Background: the elbow housing of a robot arm is open at the rear, where the fitter reaches the roll drive and its cable box. This part closes that mouth and lets in the two cables that come up from the lower arm.

Datum: the elbow axis; x forward, z up, y sideways, in mm.

- Housing: flat face at x −45, with a foam gasket squeezed to 1 mm. The rim is an oval about 190 wide, from z 98 to 310.
- Threads: five M5 at (y, z) = (±84, 192), (±73, 140), (0, 298).
- Cables, 13 and 12 mm: through two M25 × 1.5 glands that point straight down, at x −119, y ±19, seat at z 111. Inside, the cables rise to z 190 before they turn forward.
- Sealing IP54, in spatter and dust; the elbow swings fast.
- Yearly need: 400.

The cables set the depth: they enter 73 mm behind the joint and need room to rise and turn. That calls for a deep bowl with an oval rim. Sand-cast A356 gives this shape at 400 a year without a die, and keeps the swinging elbow light.

The bowl is 123 mm deep and tapers towards the back, which also lets it leave the sand. Its wall starts at 6 mm and thickens inward. The rim is cast down and then milled flat.

A scallop runs down to each of the five screws. The heads seat 14 mm behind the joint, so M5 × 25 screws do and nothing stands out. Inside, a boss backs each scallop.

At the bottom the wall is left about 8.5 mm thick, with 36 mm spot faces at z 111. That gives the M25 × 1.5 glands more than five turns of thread and a flat face to seal on.

The model, in CadQuery:

```python
"""Rear cover, drawn 1 mm forward of its place: on the arm the gasket holds its joint face at x = -46, not -45, and its glands at -119, not -118."""

import math
import cadquery as cq

STOCK = 3  # on the machined faces of castings


def polar(r, angle):
    return r * math.cos(math.radians(angle)), r * math.sin(math.radians(angle))


def loop(points):
    edge = cq.Edge.makeSpline([cq.Vector(*p) for p in points], periodic=True, parameters=list(range(len(points) + 1)))
    return cq.Wire.assembleEdges([edge])


REAR_X = -45
REAR_ROWS = [(REAR_X + STOCK, 95.5, 99, 311, 2.6), (-65, 93, 100, 303, 2.6), (-90, 88, 102, 290, 2.6), (-115, 79, 104, 271, 2.6),
             (-137, 65, 107, 246, 2.55), (-154, 47, 114, 218, 2.5), (-164, 27, 128, 192, 2.4), (-168, 10, 146, 170, 2.2)]
REAR_WALL, REAR_BOSS_D, REAR_SEAT = 6, 20, 14
REAR_BOLTS = [(-84, 192), (84, 192), (-73, 140), (73, 140), (0, 298)]
REAR_GLAND_X, REAR_GLAND_Z, REAR_GLANDS = -118, 111, [(0, -19), (0, 19)]


def oval(x, half, bottom, top, n, inset=0):
    """Points of a section across x; n = 2 is an ellipse, more is fuller."""
    points = []
    for k in range(24):
        c, s = polar(1, 15 * k - 90)
        r = (abs(c) ** n + abs(s) ** n) ** (-1 / n)
        points.append((x, (half - inset) * r * c, (top + bottom) / 2 + ((top - bottom) / 2 - inset) * r * s))
    return points


def rear_cover_form():
    form = cq.Workplane(obj=cq.Solid.makeLoft([loop(oval(*row)) for row in REAR_ROWS]))
    more = 100 * math.tan(math.radians(1.5))
    scallop = (
        cq.Workplane("XY")
        .placeSketch(
            cq.Sketch().rect(34, 14).vertices().fillet(6.5),
            cq.Sketch().rect(34 + 2 * more, 14 + 2 * more).vertices().fillet(6.5 + more).moved(cq.Location((0, 0, 100))),
        )
        .loft(ruled=True)
        .val()
    )
    for y, z in REAR_BOLTS:  # a scallop down to each screw
        outward = cq.Plane((REAR_X - REAR_SEAT - 2, y, z), (0, y, z - 200), (-1, 0, 0))
        form = form.cut(cq.Workplane(obj=scallop.moved(outward.location * cq.Location((10, 0, 0)))))
    return form


def rear_cover_room():
    rows = [(REAR_X + 6, *REAR_ROWS[0][1:], REAR_WALL), *[(x + k, *rest, REAR_WALL + k / 2) for k, (x, *rest) in enumerate(REAR_ROWS[1:-1])]]
    room = cq.Workplane(obj=cq.Solid.makeLoft([loop(oval(*row)) for row in rows]))
    r = (REAR_BOSS_D + 10) / 2
    for y, z in REAR_BOLTS:
        peg = cq.Solid.makeCone(r, r - 135 * math.tan(math.radians(1.5)), 135, cq.Vector(-170, y, z), cq.Vector(1, 0, 0))
        room = room.cut(cq.Workplane(obj=peg))
    gland_seat = (
        cq.Workplane("XZ")
        .polyline([(-180, 90), (-80, 90), (-98, REAR_GLAND_Z + 8), (-180, REAR_GLAND_Z + 10)])
        .close()
        .extrude(120, both=True)
    )
    return room.cut(gland_seat)


piece = rear_cover_form().cut(rear_cover_room())

# joint face
piece = piece.cut(cq.Workplane("YZ", origin=(REAR_X, 0, 205)).rect(230, 250).extrude(STOCK + 1))

# screw holes
screws = cq.Workplane("YZ", origin=(REAR_X - REAR_SEAT, 0, 0)).pushPoints(REAR_BOLTS)
piece = piece.cut(screws.circle(5.5 / 2).extrude(REAR_SEAT + 1, combine=False))
screws = cq.Workplane("YZ", origin=(REAR_X - REAR_SEAT, 0, 0)).pushPoints(REAR_BOLTS)
piece = piece.cut(screws.circle(11 / 2).extrude(-3, combine=False))

# gland holes
glands = cq.Workplane("XY", origin=(REAR_GLAND_X, 0, REAR_GLAND_Z)).pushPoints(REAR_GLANDS)
piece = piece.cut(glands.circle(25 / 2).extrude(12, combine=False))
glands = cq.Workplane("XY", origin=(REAR_GLAND_X, 0, REAR_GLAND_Z)).pushPoints(REAR_GLANDS)
piece = piece.cut(glands.circle(36 / 2).extrude(-12, combine=False))

result = piece
```
